An underwater thruster has a plastic nozzle whose open mouth gets knocked against rock, steel and ropes. This ring protects that mouth. The nozzle's end face is flat, 272 mm in outside and 250 mm in inside diameter, and can be tapped to about 14 mm deep. Water passes through it both ways, so nothing may stand into the 250 mm opening, and no screw head may catch a rope. The ring must be replaceable on deck. It lives in sea water, and 36 are needed a year.

Metal spreads a knock that would notch the plastic. Aluminium 6061 is tough enough and light, and even bare it pits only slowly in the sea.

The ring is flat, so it is cut by laser from 8 mm plate; turning it would waste a whole disc and more time. The inside is 250 mm, flush with the nozzle. The outside is 274 mm, 1 mm proud of the plastic's end all round, so at the mouth the metal touches first.

That leaves a band 12 mm wide. Four M4 countersunk screws on a 262 mm circle sit in its middle. Their 9.2 mm sinks leave 1.4 mm of face on either side, so M4 is about the largest screw that fits. The 8 mm thickness sinks the heads fully and still leaves a straight hole below them.

Holes and sinks are drilled in a jig after cutting. The ring is then tumbled, which takes the sharp edges off for hands and ropes.

The model, in OpenSCAD:

```openscad
// Nozzle rim.

$fn = 96;

CLEAR_4 = 4.5;
eps = 0.01;

function polar(radius, angle) = [radius * cos(angle), radius * sin(angle)];

function circle_of(pcd, count, start = 0) =
    [for (k = [0 : count - 1]) polar(pcd / 2, start + 360 * k / count)];

// a metal rim guards the nozzle's mouth
RIM_OD = 274;
RIM_ID = 250;
RIM_T = 8;
RIM_SCREWS = circle_of(262, 4, 45);
RIM_SINK = 9.2;

// A through hole from z = 0 up to depth, with a 90 degree countersink at the top.
module countersunk_hole(d, depth, sink) {
    translate([0, 0, -eps])
        cylinder(d = d, h = depth + 2 * eps);
    translate([0, 0, depth - sink / 2])
        cylinder(r1 = 0, r2 = sink / 2 + eps, h = sink / 2 + eps);
}

difference() {
    rotate_extrude($fn = 360)
        translate([RIM_ID / 2, 0])
            square([(RIM_OD - RIM_ID) / 2, RIM_T]);

    for (at = RIM_SCREWS)
        translate(at)
            countersunk_hole(CLEAR_4, RIM_T, RIM_SINK);
}
```
